The returning run of a crawler's steel chain rests on this wheel, which turns on a fixed 39.8 mm shaft in mud and grit. From the wheel's middle, the chain's two rails lie between 23 and 60 mm to each side, and its pin bosses stand out to 62 mm, starting 17 mm from the rails' running face. In each end go a bronze bush, 48 mm outside and 30 mm long with a 58 × 3 mm flange, and half of a metal face seal that needs a 76 mm bore, 10.5 mm deep. The standing collars' discs begin 77 mm from the middle, and their bosses, 48 mm across, reach into the wheel to 63.3 mm from the middle. The wheel must hold about 100 cm³ of oil and carry 4.5 kN when the machine stalls in reverse and the run is taut.

Rails that run on steel in grit call for a hard tread, so the shell is turned from 42CrMo4 bar, hardened on its treads, and ground in its bore. Each bush sees only 2.25 kN / (40 × 30 mm) = 1.9 N/mm².

The shell is 152 mm long, which leaves 1 mm to each collar's disc. A 62 mm bore, 16 mm deep from each end, takes the bush's flange, which ends 63 mm from the middle. That leaves 0.3 mm to the collar's boss, so the bush flanges take the side thrust before the shell can touch a disc. Two 90 mm treads run from 28 to 62 mm off the middle. Outside them, flanges of 112 mm guide the rails with 2 mm to spare at their foot. They stand 11 mm above the tread, so they stop 6 mm short of the pin bosses.

Between the bushes the bore opens to 62 mm over a length of 56 mm. Round the shaft that holds 99 cm³ of oil. The waist is 76 mm across and keeps a 7 mm wall there. The whole shell fits a 114.3 mm bar.

The part in OpenSCAD (millimetres):

```openscad
// Top roller.

$fn = 192;

ROLLER_W = 152;
TOP_D = 90;
TOP_FLANGE_D = 112;
TOP_WAIST_D = 76;
TREAD_IN = 28;
TREAD_OUT = 62;
BUSH_D = 48;
CAVITY_D = 62;
CAVITY = 16;
FACE_SEAL_D = 76;
FACE_SEAL_DEEP = 10.5;
RESERVOIR_D = 62;
RESERVOIR_L = 56;

// The point at a distance from one corner towards another.
function toward(here, other, distance) =
    here + (other - here) / norm(other - here) * distance;

// The points (r, z) of a turned piece from its steps (diameter, z), or (diameter, z, chamfer).
function half_section(steps) =
    let (n = len(steps), corners = [for (s = steps) [s[0] / 2, s[1]]])
    [for (k = [0 : n - 1])
        each len(steps[k]) == 3
            ? [for (other = [corners[(k + n - 1) % n], corners[(k + 1) % n]])
                toward(corners[k], other, steps[k][2])]
            : [corners[k]]];

// The steps of a piece that is the same at both ends, from those of its upper half.
function both_ends(half) = concat(half, [
    for (k = [len(half) - 1 : -1 : 0])
        let (s = half[k])
        len(s) == 3 ? [s[0], -s[1], s[2]] : [s[0], -s[1]]
]);

module roller_shell(tread, flange, waist) {
    face = ROLLER_W / 2;
    bore = [
        [RESERVOIR_D, RESERVOIR_L / 2],
        [BUSH_D, RESERVOIR_L / 2],
        [BUSH_D, face - CAVITY, 0.5],
        [CAVITY_D, face - CAVITY],
        [CAVITY_D, face - FACE_SEAL_DEEP],
        [FACE_SEAL_D, face - FACE_SEAL_DEEP],
        [FACE_SEAL_D, face, 1]
    ];
    rim = [
        [flange, face, 2],
        [flange, TREAD_OUT + 3],
        [tread, TREAD_OUT],
        [tread, TREAD_IN],
        [waist, TREAD_IN - 3]
    ];
    rotate_extrude()
        polygon(half_section(both_ends(concat(bore, rim))));
}

roller_shell(TOP_D, TOP_FLANGE_D, TOP_WAIST_D);
```
